- Soft skirt round the foot of a suction pool cleaner. It keeps suction near the floor or wall, turns freely and follows curves.
- Datum: the floor and the foot's vertical axis.
- It runs in the foot's waist: 104 mm in diameter, from 12 to 18.5 mm above the floor. Below the waist the sole is 116 mm across, above it the foot is 114 mm. The disc goes on over the sole by hand.
- The cleaner moves in kicks of about 0.16 N s, so drag on the floor should stay under some 20 N.
- Grit up to 4 mm must get under it, and it must climb 15 mm drain covers from any side.
- Overall diameter at most 450 mm.
- Chlorine, sun, rough plaster. 50,000 a year.

If the sheet lay flat, 10 mbar under it would press with tens of newtons and the kicks would hardly move the cleaner. So 32 runners, 2.5 mm wide, hold the outer sheet 5 mm off the floor. Water and 4 mm grit pass between them, and I estimate a grip of 14 N, to be tested.

TPU is soft enough to follow curves and to stretch on: the 105 mm hole passes the 116 mm sole with about 11% of strain. A thicker hub, 5.5 mm high, keeps the hole round. From there the 3.5 mm sheet slopes down to its running height.

The edge is cut into 32 lobes that bend one by one. Each runs out into a finger that turns up to more than 20 mm, so a drain cover meets a slope from every side. Over the tips the disc measures about 404 mm. Forty 4 mm vents pierce the sheet. It moulds in one piece, parted through the middle of the sheet.

CAD program (FreeCAD, mm):

```python
"""Disc. Soft sealing disc. Each lobe of its edge runs out into an upturned finger that lifts it over obstacles."""

import math
import FreeCAD as App
import Part
from FreeCAD import Vector

pad_top = 35
waist_z = 12
sole_r = 58
disc_t, disc_hole_r, hub_r, hub_h, disc_cone_r = 3.5, 52.5, 57, 5.5, 146
disc_lift, runner_w, runner_from = 5, 2.5, 138
fingers = 32
notch_r = 157
lobe_r = 176
lobe_w = 9
finger_rows = [(164, 6.8, 0, 8, 2.5), (170, 7.1, 4, 9.5, 4), (176, 8.1, 18, 10, 5.8), (183, 11.5, 31, 7.6, 5.8), (191, 17, 38, 6.4, 5.4),
               (199, 24, 43, 5.4, 4.8)]
vent_d, vent_rings = 4, [(82, 8, 0.5), (106, 16, 1.5), (126, 16, 0.5)]  # radius, count, and the first one's place in finger pitches


def sin(a):
    return math.sin(math.radians(a))


def cos(a):
    return math.cos(math.radians(a))


def rounded_profile(points, radii):
    """Face through the points, with the corners at the x positions in radii rounded. The first corner stays sharp."""
    edges = []
    here = points[0]
    for before, corner, after in zip(points, points[1:], points[2:] + points[:1]):
        radius = radii.get(corner.x)
        if radius:
            u = (before - corner).normalize()
            v = (after - corner).normalize()
            half = u.getAngle(v) / 2
            setback = radius / math.tan(half)
            start, end = corner + u * setback, corner + v * setback
            middle = corner + (u + v).normalize() * (radius / math.sin(half) - radius)
            edges.append(Part.LineSegment(here, start).toShape())
            edges.append(Part.Arc(start, middle, end).toShape())
            here = end
        else:
            edges.append(Part.LineSegment(here, corner).toShape())
            here = corner
    edges.append(Part.LineSegment(here, points[0]).toShape())
    return Part.Face(Part.Wire(edges))


origin, z_axis = Vector(0, 0, 0), Vector(0, 0, 1)
step = 360 / fingers

seat = waist_z + 0.1
tip_r, tip_z, tip_slope, tip_w, tip_t = finger_rows[-1]
tip = [(tip_r + d * cos(tip_slope), tip_z + d * sin(tip_slope), tip_slope, tip_w * f, tip_t * f) for d, f in ((2, 0.85), (3, 0.45))]
sections = []
for r, z, slope, width, thick in finger_rows + tip:
    center = Vector(r, 0, z)
    side = center + Vector(0, -width / 2, 0)
    under = center + Vector(sin(slope), 0, -cos(slope)) * (thick / 2)
    sections.append(Part.Wire([Part.Ellipse(side, under, center).toShape()]))
finger = Part.makeLoft(sections, True, False, False, 8)

inside = disc_lift + disc_t / 2
runner_points = [(runner_from - 9, inside + 1.3), (runner_from, 0), (lobe_r - 12, 0), (lobe_r - 1, inside), (disc_cone_r, inside)]
runner_wire = Part.makePolygon([Vector(x, -runner_w / 2, z) for x, z in runner_points + runner_points[:1]])
runner = Part.Face(runner_wire).extrude(Vector(0, runner_w, 0))

top = disc_lift + disc_t
profile = [(disc_hole_r + 0.3, seat), (sole_r + 4, seat), (disc_cone_r, disc_lift), (lobe_r + 5, disc_lift), (lobe_r + 5, top), (disc_cone_r, top),
           (sole_r + 4, seat + disc_t), (hub_r + 0.5, seat + disc_t), (hub_r, seat + hub_h), (disc_hole_r + 0.3, seat + hub_h),
           (disc_hole_r, seat + disc_t / 2)]
profile_face = rounded_profile([Vector(x, 0, z) for x, z in profile], {disc_cone_r: 200, sole_r + 4: 40})
disc = profile_face.revolve(origin, z_axis, 360)

lobe = [(notch_r, -step / 2), (lobe_r, -math.degrees(lobe_w / 2 / lobe_r)), (lobe_r, math.degrees(lobe_w / 2 / lobe_r))]
outline = [Vector(r * cos(a + k * step), r * sin(a + k * step), -1) for k in range(fingers) for r, a in lobe]
disc = disc.common(Part.Face(Part.makePolygon(outline + outline[:1])).extrude(Vector(0, 0, pad_top)))

vents = []
for r, count, first in vent_rings:
    for i in range(count):
        a = first * step + i * 360 / count
        vents.append(Part.makeCylinder(vent_d / 2, pad_top, Vector(r * cos(a), r * sin(a), -1)))
disc = disc.cut(vents)

disc = disc.multiFuse([finger.rotated(origin, z_axis, k * step) for k in range(fingers)])
disc = disc.multiFuse([runner.rotated(origin, z_axis, k * step) for k in range(fingers)])

result = disc
Part.show(result)
```
